- Job: removable top cover over the electronics of a crop-spraying drone. Needed: 3,000 a year.
- Datum: centre of the body, z = 0 in the arm plane, nose toward -y.
- The body's open rim lies at z = 31. Its corners are (159.4, 29.9), (120.7, 65.6), (105.6, 123.1), (42.7, 159.4) and (19.6, 166.4), mirrored about both axes. The wall below leans inward by 2 degrees.
- A sponge strip, 3 mm thick, lies on the rim and seals at 2 mm.
- Six M3 inserts stand on a 146 mm radius, every 60 degrees from +x, with their faces at z = 34.5. Allow ±0.9 mm of mismatch between opposite screws.
- Sealing washers are 7 mm across.
- Under it: a controller of 48 x 76 mm in the middle, up to z = 47, and a receiver of 44 mm diameter at y = -128, up to z = 43.
- Sun, rain, crop chemicals and hose washing.

A cover in full sun that must keep out spray points to ASA, injection moulded. The crown is 2.4 mm thick measured upright, which makes 1.7 mm on its 45 degree bevels, and the sides lean by 4 degrees so that it leaves the mould. A skirt reaches down to z = 26 and laps the body's rim by 5 mm, so water drips off outside the seal.

Six bosses stand on the inserts at z = 34.5, while the sealing ledge lies at z = 33. The bosses therefore stop the screws and leave the sponge its 2 mm, however hard someone tightens.

Round holes of 3.4 mm would allow only ±0.4 mm between opposite screws. Radial slots of 3.4 x 4.2 mm allow ±1.2 mm and still centre the cover across their width. Each washer must follow its screw, so its recess is 8 mm wide.

The skirt clears the body's rim by 0.69 mm a side. The ±0.9 mm between the screws grows to ±1.0 mm over the rim's length, or 0.5 mm a side, so with a gap of only 0.39 mm a small cover jams on a large body. The wider gap leaves the skirt 1.5 mm thick at its thinnest.

At the screws at 60 and 120 degrees, the recess cuts into a bevel. A boss that ends at the washer's seat leaves only about 0.2 mm of plastic between the recess and the hollow inside, too little to keep water out, and a pocket above its shoulder that locks the mould's core. On that side these two bosses therefore run up solid into the crown, out to 6 mm from the slot's centre, which leaves at least 1.6 mm beside the recess.

CAD program (CadQuery, mm):

```python
"""Canopy."""

import math
import cadquery as cq

DRAFT = 1
CLEAR = {3: 3.4, 4: 4.5, 5: 5.5}  # clearance holes, ISO 273 medium
FACE_R = 162
FACE_HALF = 31
FACE_LONG_HALF = 43
WAIST = (123, 67)
NOSE = (20, 169)
RIM_INSET = 2.6
SEAL_Z = 31
SPONGE = (3, 2)  # closed-cell seals, free and fitted
LEDGE_Z = SEAL_Z + SPONGE[1]
SKIRT_Z = 26
RIM_Z = 36
CANOPY_WALL = 2.4
CANOPY_SCREW_R = 146
CANOPY_BOSS_Z = 34.5
CANOPY_WASHER = (7, 3.2, 0.5)
CANOPY_SLOT = 0.8  # along the radius, for the scatter of the canopy's and the body's shrinkage
CANOPY_RECESS_D = CANOPY_WASHER[0] + 1  # the washer follows its screw along the slot
CANOPY_SEATS = {300: 43, 240: 43, 180: 38.5, 120: 38.5, 60: 38.5, 0: 38.5}
SPINE = [(-174, 39, 34.5, 35), (-120, 45, 54, 58), (-60, 49, 68.5, 74), (0, 50, 73, 79), (60, 49, 68.5, 74), (120, 45, 54, 58), (174, 39, 34.5, 35)]  # y, half width, edge and crown heights
CHEEK = [(-170, 98, 27, 31), (-124, 101, 36.5, 51), (-70, 97, 47, 65), (-25, 91, 53, 71), (20, 85, 55, 71)]  # y, outer edge, its height, inner height
FLANK = [(-90, 90, 36, 50), (-30, 98, 44, 63), (40, 96, 45, 65.5), (100, 88, 41, 56), (168, 80, 27, 33)]
FLANK_NOTCH = ((74, 42, 55), (0.8, 0.6, 1), (1, 0.23, 1))  # its inner corner, and the ways that its two bevels face
CHEEK_END = (53, 0, 68)


def tan(degrees):
    return math.tan(math.radians(degrees))


def polar(radius, degrees, aside=0):
    """The point at that radius and angle, and so far to the left of it."""
    c, s = math.cos(math.radians(degrees)), math.sin(math.radians(degrees))
    return (radius * c - aside * s, radius * s + aside * c)


def rim(inset):
    """The plan of body and canopy, anticlockwise, so far inside the canopy's edge."""
    quarter = [(FACE_R, FACE_HALF), WAIST, polar(FACE_R, 60, -FACE_HALF), polar(FACE_R, 60, FACE_LONG_HALF), NOSE]
    half = quarter + [(-x, y) for x, y in reversed(quarter)]
    corners = [cq.Vector(x, y, 0) for x, y in half + [(-x, -y) for x, y in half]]
    moved = []
    for before, here, after in zip(corners[-1:] + corners, corners, corners[1:] + corners):
        a, b = (cq.Vector(0, 0, 1).cross(side).normalized() for side in (here - before, after - here))
        moved.append((here + (a + b) * (inset / (1 + a.dot(b)))).toTuple()[:2])
    return moved


def tiers(*levels):
    """A faceted solid through outlines, each given as (height, corners)."""
    outlines = [cq.Wire.makePolygon([cq.Vector(x, y, z) for x, y in corners], close=True) for z, corners in levels]
    return cq.Workplane(obj=cq.Solid.makeLoft(outlines, True))


def turned(profile):
    """A solid of revolution from (radius, station) corners, about Z."""
    return cq.Workplane("XZ").polyline(profile).close().revolve(360, (0, 0, 0), (0, 1, 0))


def boss(d, root, top, draft=DRAFT):
    """A round boss along Z that has its diameter at the top and widens toward the root."""
    return turned([(0, root), (d / 2 + abs(top - root) * tan(draft), root), (d / 2, top), (0, top)])


def panel(rows, middle=False):
    """A crowned panel of the canopy with a bevelled edge, lofted from nose to tail."""
    base, inner = 20, 35
    sections = []
    for y, x, edge, crown in rows:
        foot = x + edge - base
        section = cq.Workplane("XZ", origin=(0, y, 0))
        if middle:
            section = section.moveTo(-x, edge).threePointArc((0, crown), (x, edge)).lineTo(foot, base).lineTo(-foot, base)
        else:
            section = (
                section.moveTo(inner, crown)
                .threePointArc(((inner + x) / 2, (crown + edge) / 2 + 1.5), (x, edge))
                .lineTo(foot, base)
                .lineTo(inner, base)
            )
        sections.append(section.close().val())
    return cq.Workplane(obj=cq.Solid.makeLoft(sections))


def beyond(point, facing):
    """A block that fills the space on the facing side of a plane through the point."""
    return cq.Workplane(cq.Plane(origin=point, normal=facing)).rect(4 * FACE_R, 4 * FACE_R).extrude(2 * FACE_R)


def canopy_panels():
    """Spine, front cheeks and notched rear flanks."""
    cheek = panel(CHEEK).cut(beyond(CHEEK_END, (0.75, 0.6, 1)))
    corner, *bevels = FLANK_NOTCH
    notch = beyond(corner, bevels[0]).intersect(beyond(corner, bevels[1]))
    flank = panel(FLANK).cut(notch)
    return [panel(SPINE, middle=True), *(half for side in (cheek, flank) for half in (side, side.mirror("YZ")))]


def canopy_form(drop, edge):
    """The canopy's top, lowered by drop and cut off at that inset."""
    top = 90
    bounds = tiers((SKIRT_Z, rim(edge)), (top, rim(edge + (top - SKIRT_Z) * tan(4))))
    form = tiers((SKIRT_Z - 1, rim(-1)), (RIM_Z - drop - 3.4, rim(-1)), (RIM_Z - drop + 0.3, rim(2.2)), (RIM_Z + 7 - drop, [(0.55 * x, 0.55 * y) for x, y in rim(-1)]))
    for piece in canopy_panels():
        form = form.union(piece.translate((0, 0, -drop)))
    return form.intersect(bounds)


def canopy_hollow():
    hollow = canopy_form(CANOPY_WALL, RIM_INSET + 2.5)
    hollow = hollow.union(tiers((SKIRT_Z, rim(RIM_INSET - 0.9)), (LEDGE_Z, rim(RIM_INSET - 0.6))))  # a small canopy still passes over a large body
    for angle in (60, 120):  # these recesses cut into the flanks' bevels, so their bosses run up solid into the crown
        hollow = hollow.cut(boss(12, CANOPY_SEATS[60] + 5, CANOPY_SEATS[60] - 2).translate((*polar(CANOPY_SCREW_R, angle), 0)))
    return hollow


canopy = canopy_form(0, 0).cut(canopy_hollow())
for angle, seat in CANOPY_SEATS.items():
    place = cq.Location((0, 0, 0), (0, 0, 1), angle) * cq.Location((CANOPY_SCREW_R, 0, 0))
    pad = turned([(0, CANOPY_BOSS_Z), (4, CANOPY_BOSS_Z), (5.3, seat - 1.5), (5.2, seat), (0, seat)])
    recess = boss(CANOPY_RECESS_D, seat + 8, seat, 10)
    slot = (
        cq.Workplane("XY", origin=(0, 0, CANOPY_BOSS_Z))
        .slot2D(CANOPY_SLOT + CLEAR[3], CLEAR[3])
        .extrude(seat - CANOPY_BOSS_Z)
    )
    canopy = (
        canopy.union(pad.val().moved(place))
        .cut(recess.val().moved(place))
        .cut(slot.val().moved(place))
    )

result = canopy
```
